Two level bars, one 200 mm above the other, hang a 9 kg electrical case on the side of a trolley, with the case's centre of mass 100 mm out from them. Each takes two M6 case screws 150 mm apart; measured rearward from the front screw, the stainless frame tubes of 25 mm that carry the bars cross the lower one at −46 and 289 mm and the upper one at 105 and 235 mm, and an earth stud of 6 mm stands on the lower one at 215 mm. Kerbs can treble the weight, hands reach behind the bars to hold the nuts, and one shape should serve both places, 200 a year.

One shape for both heights has to span the lower pair of tubes, so the bar runs from −65 to 306 mm: 371 mm long. It is laser cut from 304 sheet and welded to the stainless tubes.

The upper bar is the worse case, because its front screw stands 105 mm ahead of the nearest tube. The case pulls outward there with 9 × 9.81 × 100 / 200 = 44 N, or 22 N a screw. Trebled, that bends a 30 × 5 mm section with 66 × 105 / 125 = 55 MPa, about a quarter of the steel's yield.

The 30 mm width leaves nearly 12 mm beside each 6.6 mm hole. The corners have a 6 mm radius, and the cut edges are brushed to 0.3 mm for the hands behind them.

CAD program (CadQuery, mm):

```python
"""Carrier bar. Two of them hold the power case on the left frame; x runs rearward, and the front screw is at x = -70"""

import cadquery as cq

EDGE_BREAK = 0.3  # brushed round on the cut edges of plates too long for the tumbler
CARRIER_T, CARRIER_W, CARRIER_FRONT, CARRIER_REAR = 5, 30, -135, 236
POWER_Y = 5
CASE_BOLTS = [(x, y) for x in (-75, 75) for y in (-100, 100)]
CLEAR = {2: 2.2, 2.5: 2.8, 3: 3.4, 4: 4.5, 5: 5.5, 6: 6.6, 8: 9}


bar = (
    cq.Workplane("XY", origin=(CARRIER_FRONT, 0, 0))
    .box(CARRIER_REAR - CARRIER_FRONT, CARRIER_W, CARRIER_T, centered=(False, True, False))
    .edges("|Z")
    .fillet(6)
    .faces("|Z")
    .edges()
    .fillet(EDGE_BREAK)
    .faces(">Z")
    .workplane(origin=(0, 0, 0))
    .pushPoints([(POWER_Y + x, 0) for x, y in CASE_BOLTS if y > 0])
    .hole(CLEAR[6])
)

result = bar
```
